Design the arm that lifts the screen of a hand printing press, 8,000 a year, for indoor use with damp wiping. From its pivot axis, a plate carrying the screen clamp meets its front end 155 mm ahead, a cap with the lift stop meets its rear end 33 mm behind, and a stop bolt bears on its underside 96 mm ahead; on the axis it takes a cross boss of 19.8 mm diameter and 45.6 mm length, and it must fit between the bush flanges at the boss's ends. A hand may pull up with 30 N at the screen's front edge, 770 mm ahead and up to 254 mm off centre, which with a net 8 N m from the lifting springs puts 31 N m through the arm at the pivot and twists it with 7.6 N m.

Lifting the screen by one corner twists the arm, which calls for a closed section. S235 tube, 40 x 25 x 2 mm, turns about 0.0003 rad between pivot and clamp under 7.6 N m, less than 0.1 mm at the screen's side. It is sawn square to 188 mm, so cap and plate fit flat on its ends.

The 40 mm width stays inside the 45.6 mm between the bush flanges. The boss therefore stands out 2.8 mm on each side, which leaves an edge to weld.

The boss's hole is 20 mm, 0.2 mm over the boss so that it slides in. The tube is 21 mm high inside, so the hole takes metal only from the side walls and leaves top and bottom whole. Even without the boss's help, that section bears 31,000 / 1,650 = 19 MPa. The flat underside rests directly on the stop bolt.

The part in OpenSCAD (millimetres):

```openscad
// Print arm. The pivot is the x axis.

$fn = 96;

PLATE = 4;
TUBE_R = 3;
ARM = [40, 25, 2];  // width, height, wall
ARM_TAIL = 37;
ARM_REACH = 155;
BOSS_D = 20;
eps = 0.01;

module rounded_rectangle(width, height, r) {
    offset(r = r)
        square([width - 2 * r, height - 2 * r], center = true);
}

module tube(section, length) {
    width = section[0];
    height = section[1];
    wall = section[2];
    linear_extrude(height = length)
        difference() {
            rounded_rectangle(width, height, TUBE_R);
            rounded_rectangle(width - 2 * wall, height - 2 * wall, TUBE_R - wall);
        }
}

module arm() {
    difference() {
        translate([0, 0, PLATE - ARM_TAIL])
            tube(ARM, ARM_TAIL - PLATE + ARM_REACH);
        rotate([0, 90, 0])
            cylinder(h = ARM[0] + 2 * eps, d = BOSS_D, center = true);
    }
}

arm();
```
